A ball launcher stands on a wide foot and carries an open ball hopper on top. Both join a round core, 150 mm across, and one part is to serve as either. Datum: the neck's face, z into the part.
- Both mating spigots have a radius of 67.5. Each has four hooks, reaching to radius 71.3, at 45 degrees and every 90 on. A hook spans from 5.5 before that line to 8.5 past it; its last 2.2 are a leg, the stop, and there is 2.8 of height under the rest.
- It goes on by hand with a 15 degree turn to a stop.
- As the foot, a square latch on the spigot reaches to radius 69.3, with its flank 29.7 degrees past a hook's line, and must find an edge there.
- As the hopper, it is held by about 0.3 N m against four pegs, 2.6 across, at radius 67.7, 56 degrees past each hook.
- At least 5 litres inside; 3 N of balls. As the foot it carries up to 2 kg.
- At most 300 square and 180 high. Indoors.
- 24,000 a year.

Foot and hopper want the same shape, narrow at the core and wide at the far end, so the part grows from a round 150 mm neck to a 274 mm square rim over 163 mm. That holds about 5.7 litres. At 24,000 a year it is injection moulded in ABS with a 2.4 mm skin. It widens all the way, so the core draws out of the wide end without slides.

The lock is a flat rim inside the neck, 2.5 thick with a bore of radius 68. It slips under the hooks with 0.3 to spare. Four gaps, from 5 to 30 degrees past each hook's locked place, let the hooks in, and the end of a gap is the edge for the latch.

Two sprung arms are cut into the same rim. Each is 1.4 thick and about 18 long, with a tooth, 16 from the root, that must ride 1 mm over a peg: a strain of 1.5 × 1.4 × 1/16² = 0.8 %, which ABS takes repeatedly. A band and a small bead finish the open edge.

CAD program (FreeCAD, mm):

```python
"""Flare."""

import FreeCAD as App
import Part
from FreeCAD import Vector
from math import cos, hypot, pi, radians, sin

SKIN = 2.4  # the flare's wall
FLARE_ROWS = [(0, 150, 2), (17, 154, 2.05), (34, 160, 2.2), (51, 168, 2.45), (68, 177, 2.8),
              (85, 190, 3.3), (102, 206, 4), (119, 225, 4.8), (136, 247, 5.7), (153, 271, 6.5)]
FLARE_H = 163
BEAD_H, BEAD_OUT = 2, 1  # bead round the rim's upright band
BAND_LEAN = 0.3
NECK_R = FLARE_ROWS[0][1] / 2
LOCKS = 4
LOCK_AT = 45
RIM_R, RIM_T, RIM_GAP = 68, 2.5, (5, 30)  # the rim inside the neck, and the gaps by which the hooks enter
SPIGOT_R = 67.5
LOCK_PLAY = 0.3
DETENT_CATCH = 1
DETENT_AT = 56
DETENT_WAY = (54, 81)
ARM_T, ARM_TOOTH, ARM_ROOT = 1.4, 57.4, 70.5  # sprung arms in the rim, which click behind the core's pegs


def polar(r, angle):
    return Vector(r * cos(radians(angle)), r * sin(radians(angle)), 0)


def sector(inner, outer, start, end):
    """Part of a ring, between two angles."""
    middle = (start + end) / 2
    outline = Part.Wire([
        Part.Arc(polar(outer, start), polar(outer, middle), polar(outer, end)).toShape(),
        Part.LineSegment(polar(outer, end), polar(inner, end)).toShape(),
        Part.Arc(polar(inner, end), polar(inner, middle), polar(inner, start)).toShape(),
        Part.LineSegment(polar(inner, start), polar(outer, start)).toShape(),
    ])
    return Part.Face(outline).extrude(Vector(0, 0, RIM_T))


def around(shape, count, start):
    """Copies of a shape, evenly turned about the axis."""
    return [shape.rotated(Vector(0, 0, 0), Vector(0, 0, 1), start + 360 / count * k) for k in range(count)]


def flare_section(z, width, fullness):
    angles = [pi / 2 + 2 * pi * k / 64 for k in range(64)]
    radii = [width / 2 / (abs(cos(a)) ** fullness + abs(sin(a)) ** fullness) ** (1 / fullness) for a in angles]
    outline = Part.BSplineCurve()
    outline.interpolate(Points=[Vector(r * cos(a), r * sin(a), z) for r, a in zip(radii, angles)],
                        PeriodicFlag=True, Parameters=[float(k) for k in range(65)])
    return Part.Wire([outline.toShape()])


def flare_skin():
    z, width, full = FLARE_ROWS[-1]
    band, bead = width + 2 * BAND_LEAN, width + 2 * (BAND_LEAN + BEAD_OUT)
    body = Part.makeLoft([flare_section(*row) for row in FLARE_ROWS], True, False, False, 8)
    top = Part.makeLoft([flare_section(z, width, full), flare_section(FLARE_H - BEAD_H - 0.5, band, full),
                         flare_section(FLARE_H - BEAD_H, bead, full), flare_section(FLARE_H, bead + 0.2, full)], True, True)
    return body.fuse(top)


def flare_room():
    z, width, full = FLARE_ROWS[-1]
    slopes = [(b[1] - a[1]) / 2 / (b[0] - a[0]) for a, b in zip(FLARE_ROWS[:1] + FLARE_ROWS, FLARE_ROWS[1:])]
    rows = [(h, w - 2 * SKIN * hypot(1, slope), n) for (h, w, n), slope in zip(FLARE_ROWS, slopes)] + [(z + 0.8, width - 2 * SKIN, full)]
    body = Part.makeLoft([flare_section(*row) for row in rows], True, False, False, 8)
    top = Part.makeLoft([flare_section(*rows[-1]), flare_section(FLARE_H, width - 2 * SKIN + 2 * BAND_LEAN, full)], True, True)
    return body.fuse(top)


def flare_rim():
    """The hooks enter only by the rim's four gaps. As the hopper, two sprung arms hold it against the stops with about 0.3 N m."""
    arm = RIM_R + DETENT_CATCH + LOCK_PLAY
    tooth = arm + 0.1 - RIM_R
    segment = sector(RIM_R, NECK_R - SKIN / 2, RIM_GAP[1], RIM_GAP[0] + 360 / LOCKS)
    rim = Part.makeCompound(around(segment, LOCKS, LOCK_AT))
    cuts = around(sector(SPIGOT_R, arm, *DETENT_WAY), LOCKS, LOCK_AT)
    cuts += around(sector(SPIGOT_R, NECK_R, DETENT_WAY[0], DETENT_AT), 2, LOCK_AT)
    cuts += around(sector(arm + ARM_T, NECK_R, DETENT_WAY[0], ARM_ROOT), 2, LOCK_AT)
    outline = Part.makePolygon([Vector(RIM_R, 0, 0), Vector(RIM_R + tooth, -tooth, 0),
                                Vector(RIM_R + tooth, tooth, 0), Vector(RIM_R, 0, 0)])
    teeth = around(Part.Face(outline).extrude(Vector(0, 0, RIM_T)), 2, LOCK_AT + ARM_TOOTH)
    return rim.cut(cuts).fuse(teeth).removeSplitter()


flare = flare_skin().cut(flare_room()).fuse(flare_rim())

result = flare.removeSplitter()
Part.show(result)
```
